The robot's face has a dark window that hides two cameras and still lets them see. You design the pane behind it.

Take the head's tilt axis as the datum for depth, and the window's centre for height and width. The window in the face cover has two lobes and measures 220 × 54 mm overall. The cover's inner face curves: about 120 in front of the axis in the middle, and about 97 at 110 to each side. The camera lenses, 14 across, sit 65 to each side and reach 107 forward. A microphone between them hears through a 6 mm hole in the cover, 28 below the window's centre, which the pane may overlap. Visitors touch the face and may press with 60 N. 100 panes a year.

Smoked acrylic is clear enough for a camera that sits close behind it and dark from outside. The face curves both ways, so a flat pane would touch only at its ends and stand over 20 mm off in the middle, where the lenses are in its way. I form the pane from 2 mm sheet, which ends up about 1.6 mm thick, to the shape of the cover's inner face with 0.1 mm left for adhesive.

It need not follow the lobes, since the cover's window already draws them. A simple outline of 232 × 66 mm gives at least 6 mm of lap all round for bonding, and a press from outside, which pulls on the bond, is spread over that whole border. At this thickness the lenses stay more than 2 mm clear at their outer edges. The lower lap covers the microphone's hole, so a 2 mm hole is drilled there to let the sound through.

The model, in CadQuery:

```python
"""Visor. The tilt axis lies at y = 0 and the front is -y; z counts from the floor, and the window's centre is at x = 0, z = 1336."""

import math
import cadquery as cq

WALL = 3
DRAFT = 3
HEAD_Z = 1347
HEAD_ROWS = [(30, 124, 95, 91, 2.6), (80, 115, 89, 85, 2.3), (122, 96, 77, 73, 2.1), (151, 70, 60, 61, 2.1), (162, 48, 45, 47, 2), (190, 42, 42, 42, 2)]
CROWN_RISE, CROWN_A, CROWN_B, BROW_Z = 3.5, 94, 58, 1371
VISOR_Z = 1336
LOBE_X = 65
LOBE_A = 45
LOBE_B = 27
VISOR_T, VISOR_LAP, SOUND_HOLE = 1.6, 6, 2  # it is bonded behind its window
PINHOLE_Z = 1308
GLUE_LINE = 0.1


def blend(rows, u):
    """The row at u (0 to 1) on the fair curve that the guide rows steer."""
    beyond = lambda a, b: [2 * p - q for p, q in zip(a, b)]
    guides = [beyond(rows[0], rows[1]), *rows, beyond(rows[-1], rows[-2])]
    k = min(max(int(u * (len(rows) - 1)), 0), len(rows) - 2)
    t = u * (len(rows) - 1) - k
    weights = ((1 - t) ** 3, 3 * t**3 - 6 * t * t + 4, 3 * t * (1 + t - t * t) + 1, t**3)
    return [sum(w * v for w, v in zip(weights, column)) / 6 for column in zip(*guides[k : k + 4])]


def stations(rows, count, columns=3):
    """Values of u at even steps along the outline."""
    fine = [blend(rows, k / 2000)[:columns] for k in range(2001)]
    run = [0]
    for a, b in zip(fine, fine[1:]):
        run.append(run[-1] + math.dist(a, b))
    return [0, *(sum(r <= run[-1] * k / count for r in run) / 2000 for k in range(1, count)), 1]


def oval(turn, fullness):
    """A point of the unit oval: fullness 2 is a circle, 4 a cushion."""
    c, s = math.cos(math.radians(turn)), math.sin(math.radians(turn))
    reach = (abs(c) ** fullness + abs(s) ** fullness) ** (-1 / fullness)
    return reach * c, reach * s


def normal_of(surface, u, turn):
    return (surface(u, turn + 0.1) - surface(u, turn - 0.1)).cross(surface(u + 0.001, turn) - surface(u - 0.001, turn)).normalized()


def tube(surface, places, inset, count=16):
    """A solid through closed sections, inset from their surface; the first and the last section are flat."""
    sections, turns = [], [360 * k / count for k in range(count)]
    steps = list(range(count // 4 + 1))
    for number, u in enumerate(places):
        points = [surface(u, turn) - normal_of(surface, u, turn) * inset for turn in turns]
        if number in (0, len(places) - 1):
            middle = sum(points, cq.Vector()) * (1 / count)
            square = (surface(u, 0) - surface(u, 180)).cross(surface(u, 90) - surface(u, 270)).normalized()
            points = [p - square * (p - middle).dot(square) for p in points]
        way = lambda k: ((points[k + 1] - points[k - 1]) * 8 - points[k + 2] + points[k - 2]) * (1 / 12)
        edges = [
            cq.Edge.makeSpline([points[k + i] for i in steps], tangents=[way(k), way(k + steps[-1])], parameters=steps, scale=False)
            for k in range(count // 8 - count, 0, count // 4)
        ]
        sections.append(cq.Wire.assembleEdges(edges))
    return cq.Solid.makeLoft(sections)


HEAD_GUIDES = [*((-row[0], *row[1:]) for row in HEAD_ROWS[::-1]), *HEAD_ROWS]


def head_surface(u, turn):
    x, depth, above, below, fullness = blend(HEAD_GUIDES, u)
    down, back = oval(turn, fullness)
    down *= 1 - math.tan(math.radians(DRAFT)) * depth / above * (math.hypot(back, 0.02) - 0.02) * (1 - abs(back))
    point = cq.Vector(x, depth * back, down * down * (above - below) / 2 - down * (above + below) / 2)
    from_crown = math.hypot(x / CROWN_A, (HEAD_Z + point.z - BROW_Z) / CROWN_B - 1) - 1
    return cq.Vector(0, 0, HEAD_Z) + point + point.normalized() * (CROWN_RISE * (1 - math.tanh(7 * from_crown)) / 2)


def head(inset=0):
    return tube(head_surface, stations(HEAD_GUIDES, 52), inset, 88)


half_width, half_height = LOBE_X + LOBE_A + VISOR_LAP, LOBE_B + VISOR_LAP
pinhole = cq.Workplane("XZ", origin=(0, 0, PINHOLE_Z)).circle(SOUND_HOLE / 2).extrude(200)
visor = (
    cq.Workplane("XY", origin=(0, -100, VISOR_Z))
    .box(2 * half_width, 200, 2 * half_height)
    .intersect(head(WALL + GLUE_LINE))
    .cut(head(WALL + GLUE_LINE + VISOR_T))
    .cut(pinhole)
)

result = visor
```
